This is the insulating body of a potted 220 V relay. Datum: centre of its foot, on a metal base; mm.

- Base: bosses 9.3 wide and 2.5 high, rounded about M4 axes at y ±23.8 and running out to the ends.
- Board: 41 x 54.7, with cut-outs 13.8 wide rounded about the M4 axes and open to the ends; top at 9.6. Resin to 12.5; air must escape at the ends.
- Terminal heads at (±14, ±22.75), z 11.4 to 14.4: 9.5 x 8.5 at -y, 11 x 8.5 at +y. Square clamp plates on them, 10 and 11, must not turn. Wires enter from the ends.
- Access from above for soldering at y 10.5 to 12, and pouring at (-14, 3).
- Lid: 42 x 29, 1.35 thick with label, underside at 20.1. Hooks 4 wide at x ±13; barbs reach y ±13.85, tops at 14.9.
- Guard: two U-shaped sleeves round the M4 axes, up to 9.98 wide, reach down to z 12.5. Their barbs reach x ±5.24 at y ±27, z 13.2 to 14.5.

Room 50 x 70 x 25. V-0. 200,000 yearly.

Glass-filled PBT V-0 is injection moulded, parted at the foot so that one core forms the whole inside. Side walls are 1.5 mm, end walls 1.2, with 0.5 degree of draft.

Four pockets open to the ends. Their floors lie at 13 mm, so the terminal heads stand 1.4 mm proud and wires clear the plastic. Each floor opening leaves 0.4 mm round its head, which lets air out as the resin rises. The pockets are 11 and 12.5 mm wide; the plates are wider than that across their corners, so they jam instead of turning.

Between the pockets a 40 x 27 mm window gives access for soldering and pouring. The lid lies round it in a 1.4 mm recess, just deeper than lid and label. Ridges with undersides at 15 mm catch the hooks.

Two U notches, 9.8 mm wide at the foot, take the bosses and the guard. The dents for the guard's barbs are only about 0.24 mm deep, but steel drawn straight up could not leave them. The wall behind them, 2.8 to 3.5 mm thick, is held from the other side by the steel of the pockets; it would have to give 7 to 9%, and glass-filled PBT breaks at about 2.5%. So a slide that draws out endwise shapes each notch, and the dents run from y ±25.25 out through the end faces. The notch's straight sides have no draft along the slide's way, about 5 mm, so the slide is polished lengthwise.

CAD program (FreeCAD, mm):

```python
"""Housing."""

import FreeCAD as App
import Part
from FreeCAD import Vector
from math import radians, tan

WIDTH = 45
CORNER_R = 1
FIX_PITCH = 47.6
HOUSING_L, HOUSING_H = 58, 21.5
WALL = 1.5
DRAFT = 0.5
PLAY = 0.1
END_WALL = 1.2
EDGE_R = 0.4
NOTCH_W = 9.8
FLOOR_Z = 13  # floor of the terminal pockets
HEAD_GAP = 0.4  # round the posts' heads, which stand up through the floors; it vents the ends as the resin rises
ROOF_Z, LEDGE_Z = 11.5, 19  # undersides of the floors and of the lid's ledge
BAY_L = 30  # tall room between the pockets
CORING_W, CORING_L = 12.5, 38  # coring beside the notches
WINDOW_W, WINDOW_L = 40, 27
RIDGE_W, RIDGE_Z = 6, 15  # catches for the lid
LID_W = 42
LID_L = 29
LID_PLAY = 0.15
RECESS = 1.4
HOOK_PITCH = 26
CATCH_Y, CATCH_Z, CATCH_HOLD, CATCH_LEAD = 27, -7, 35, 20  # barbs on the sleeves' legs click into dents in the notches
DENT = (0.28, 0.6, 1.75)  # reach, crest and how far inward of CATCH_Y each starts
INPUT = dict(end=-1, pocket=11, head_d=11.5, head_w=9.5)
OUTPUT = dict(end=1, pocket=12.5, head_d=13, head_w=11)
TERMINAL_X, TERMINAL_Y = 14, 22.75
POST_HEAD_L = 8.5
ROOM_W, ROOM_L = WIDTH - 2 * WALL, HOUSING_L - 2 * END_WALL
LEAN = HOUSING_H * tan(radians(DRAFT))  # what each wall leans in over its height
LID_Z = HOUSING_H - RECESS
SLEEVE_W = NOTCH_W + 2 * (LEAN - PLAY)


def bar(width, length, z, height, lean):
    """A bar along y whose two long sides lean in."""
    a, b, y = width / 2, width / 2 - lean, -length / 2
    points = [Vector(-a, y, z), Vector(a, y, z), Vector(b, y, z + height), Vector(-b, y, z + height)]
    return Part.Face(Part.makePolygon(points + points[:1])).extrude(Vector(0, length, 0))


def drafted(width, length, radius, z, height, x=0, y=0, draft=DRAFT):
    """A block that starts at z and narrows along its height, which is negative for what hangs down."""
    lean = abs(height) * tan(radians(draft))
    origin, up = Vector(0, 0, 0), Vector(0, 0, 1)
    if radius == 0:
        along = bar(width, length + 1, z, height, lean)
        across = bar(length, width + 1, z, height, lean).rotated(origin, up, 90)
        block = along.common(across)
    else:
        along = bar(width, length - 2 * radius, z, height, lean)
        across = bar(length, width - 2 * radius, z, height, lean).rotated(origin, up, 90)
        low_r, high_r = (radius, radius - lean) if height > 0 else (radius - lean, radius)
        corners = []
        for i, (u, v) in enumerate(((1, 1), (-1, 1), (-1, -1), (1, -1))):
            centre = Vector(u * (width / 2 - radius), v * (length / 2 - radius), min(z, z + height))
            corners.append(Part.makeCone(low_r, high_r, abs(height), centre, up, 90).rotated(centre, up, 90 * i))
        block = along.fuse([across] + corners).removeSplitter()
    return block.translated(Vector(x, y, 0))


def rim(shape, z):
    """The edges that lie at the top, z."""
    return [e for e in shape.Edges if e.CenterOfMass.z > z - 0.001]


def places(terminal):
    return [(side * TERMINAL_X, terminal["end"] * TERMINAL_Y) for side in (-1, 1)]


def notches(width):
    """Two U shapes round the fixing screws, open to the ends."""
    up = Vector(0, 0, 1)
    bottom = Part.makeCone(width / 2, width / 2 + LEAN, HOUSING_H, Vector(0, -FIX_PITCH / 2, 0), up, 180)
    legs = bar(width, width, 0, HOUSING_H, -LEAN).translated(Vector(0, -(FIX_PITCH + width) / 2, 0))
    notch = bottom.fuse(legs).removeSplitter()
    return [notch, notch.rotated(Vector(0, 0, 0), up, 180)]


def head_opening(terminal, x, y):
    z, height = ROOF_Z - EDGE_R, FLOOR_Z - ROOF_Z + EDGE_R
    radius = terminal["head_d"] / 2 + HEAD_GAP
    cone = Part.makeCone(radius, radius - height * tan(radians(DRAFT)), height, Vector(x, y, z))
    return cone.common(drafted(terminal["head_w"] + 2 * HEAD_GAP, POST_HEAD_L + 2 * HEAD_GAP, 0, z, height, x, y))


def catches(reach, crest, inward):
    """A bar across each notch with a barb at both ends: its holding face is above, its lead-in below.

    It runs out through the end face, so that the notch's slide can draw endwise.
    """
    root, hold, lead = SLEEVE_W / 2, reach / tan(radians(CATCH_HOLD)), reach / tan(radians(CATCH_LEAD))
    half = [(root, -hold - crest - lead), (root + reach, -hold - crest), (root + reach, -hold), (root, 0)]
    section = half + [(-x, z) for x, z in reversed(half)]
    start = CATCH_Y - inward
    points = [Vector(x, start, HOUSING_H + CATCH_Z + z) for x, z in section]
    barbs = Part.Face(Part.makePolygon(points + points[:1])).extrude(Vector(0, HOUSING_L / 2 - start, 0))
    return [barbs, barbs.rotated(Vector(0, 0, 0), Vector(0, 0, 1), 180)]


def housing_room():
    """The inside of the housing: low under the pockets, tall between them."""
    bosses = notches(NOTCH_W + 2 * WALL)
    low = drafted(ROOM_W, ROOM_L, CORNER_R - EDGE_R, 0, ROOF_Z).cut(bosses)
    low = low.makeFillet(EDGE_R, rim(low, ROOF_Z))

    # the bay and its coring: a block without its four corners, which are left solid above the low room
    start = ROOF_Z - 2 * EDGE_R
    lean = start * tan(radians(DRAFT))
    corners = [drafted(ROOM_W + 2 * lean, ROOM_W + 2 * lean, lean, start, LEDGE_Z - start,
                       u * (CORING_W + ROOM_W) / 2, v * (BAY_L + ROOM_W) / 2, -DRAFT)
               for u in (-1, 1) for v in (-1, 1)]
    tall = drafted(ROOM_W, CORING_L, 0, 0, LEDGE_Z).cut(bosses).cut(corners)
    room = low.fuse(tall).removeSplitter()
    room = room.makeFillet(EDGE_R, rim(room, LEDGE_Z))

    # openings for the posts' heads
    heads = [head_opening(terminal, x, y) for terminal in (INPUT, OUTPUT) for x, y in places(terminal)]
    room = room.fuse(heads).removeSplitter()

    # ridges for the lid's hooks
    ridges = [drafted(RIDGE_W, 2 * WALL, 0, LEDGE_Z, RIDGE_Z - LEDGE_Z,
                      u * HOOK_PITCH / 2, v * (WINDOW_L + 2 * WALL) / 2)
              for u in (-1, 1) for v in (-1, 1)]
    return room.cut(ridges)


def make_housing():
    housing = drafted(WIDTH, HOUSING_L, CORNER_R, 0, HOUSING_H).cut(notches(NOTCH_W))
    housing = housing.makeFillet(EDGE_R, rim(housing, HOUSING_H))

    # terminal pockets, open to the ends
    pockets = [drafted(terminal["pocket"], 2 * terminal["pocket"], EDGE_R, HOUSING_H, FLOOR_Z - HOUSING_H,
                       x, y + terminal["end"] * terminal["pocket"] / 2)
               for terminal in (INPUT, OUTPUT) for x, y in places(terminal)]
    housing = housing.cut(pockets)

    housing = housing.cut(drafted(LID_W + 2 * LID_PLAY, LID_L + 2 * LID_PLAY, 0, HOUSING_H, -RECESS))
    window = Part.makeBox(WINDOW_W, WINDOW_L, LID_Z - LEDGE_Z, Vector(-WINDOW_W / 2, -WINDOW_L / 2, LEDGE_Z))
    window = window.makeFillet(CORNER_R, [e for e in window.Edges if e.BoundBox.ZLength > 1])
    housing = housing.cut(window)
    housing = housing.cut(housing_room())
    housing = housing.cut(catches(*DENT))
    return housing.removeSplitter()


result = make_housing()
Part.show(result)
```
